Design the 437 MHz transmitting antenna of a small satellite. It must stand about a quarter wave, 172 mm, above the top panel, and will be tuned on the finished body.

For launch it is rolled up from its tip into a well under the panel, perhaps for months. The well takes a roll of 10.5 mm radius and is 5.4 mm wide inside. When a door above it opens, the antenna has to unroll by its own force and stand up again, in vacuum. Nothing else drives it.

Measured down its own line from the panel's upper face, it is held at 17 mm, by two M2 screws 15 mm apart, against the faces of brass inserts. A solder lug under one screw head feeds it. The root passes out of the well through a 1 mm slit, and the antenna is threaded in through that slit tip first. Two pieces a year are needed.

The roll decides the thickness. At 10.5 mm radius a 0.1 mm strip strains 0.1 / 21 = 0.48%, and hard 301 spring steel comes back from about 0.7%. A 0.2 mm strip would reach 0.95% and stay curled.

It is laser cut flat from strip, with no forming tool. The blade is 4 mm wide, which leaves 0.7 mm a side in the well. It reaches 177.5 mm above the panel, measured along a slight bow of 7.5 degrees. That is a little over the quarter wave, so there is length to tune. The bow runs through the thickness, so the laser can't cut it: it is put in afterwards, by drawing the blade by hand over a round bar of about 13 mm, tried first on an offcut. From a bar of over 14 mm the strip springs back flat, as it strains less than 0.7%. The tip is rounded, so that it threads through the slit and does not catch as it unrolls.

At the root the blade widens into a cross bar of 20 x 5 mm with two 2.2 mm holes. The screws thus sit beside the blade and do not weaken it, and the bar lies flat on both inserts, which also gives the lug its contact. Whether the last turn always leaves the well has to be tried on real pieces.

CAD program (CadQuery, mm):

```python
"""Tape whip. From where it leaves the top panel; its back lies on y = 0, and its foot is a cross bar."""

import math

import cadquery as cq

M2_CLEAR = 2.2
TAPE_W = 4
TAPE_T = 0.1
TAPE_STRAIGHT, TAPE_BOW_R, TAPE_BOW, TAPE_END = 82.5, 550, 7.5, 23
TAPE_SUNK, TAPE_FOOT, TAPE_FOOT_W = 14.5, 5, 20
TAPE_SCREWS = [(x, -TAPE_SUNK - TAPE_FOOT / 2) for x in (-7.5, 7.5)]


def bow(lift, angle, end=0):
    """The point (y, z) at an angle along the bow, and from there straight on by end."""
    a = math.radians(angle)
    r = TAPE_BOW_R + TAPE_T - lift
    return (
        r * math.cos(a) - TAPE_BOW_R - TAPE_T - end * math.sin(a),
        TAPE_STRAIGHT + r * math.sin(a) + end * math.cos(a),
    )


tape = (
    cq.Workplane("YZ")
    .moveTo(0, -TAPE_SUNK)
    .lineTo(0, TAPE_STRAIGHT)
    .threePointArc(bow(0, TAPE_BOW / 2), bow(0, TAPE_BOW))
    .lineTo(*bow(0, TAPE_BOW, TAPE_END))
    .lineTo(*bow(TAPE_T, TAPE_BOW, TAPE_END))
    .lineTo(*bow(TAPE_T, TAPE_BOW))
    .threePointArc(bow(TAPE_T, TAPE_BOW / 2), (-TAPE_T, TAPE_STRAIGHT))
    .lineTo(-TAPE_T, -TAPE_SUNK)
    .close()
    .extrude(TAPE_W / 2, both=True)
    .faces(">Z")
    .edges("not |X")
    .fillet(TAPE_W / 2 - 0.1)
)

foot = (
    cq.Workplane("XZ", origin=(0, 0, -TAPE_SUNK - TAPE_FOOT / 2))
    .rect(TAPE_FOOT_W, TAPE_FOOT)
    .extrude(TAPE_T)
    .edges("|Y")
    .fillet(1)
)
screws = cq.Workplane("XZ").pushPoints(TAPE_SCREWS).circle(M2_CLEAR / 2).extrude(TAPE_T)

result = tape.union(foot.cut(screws))
```
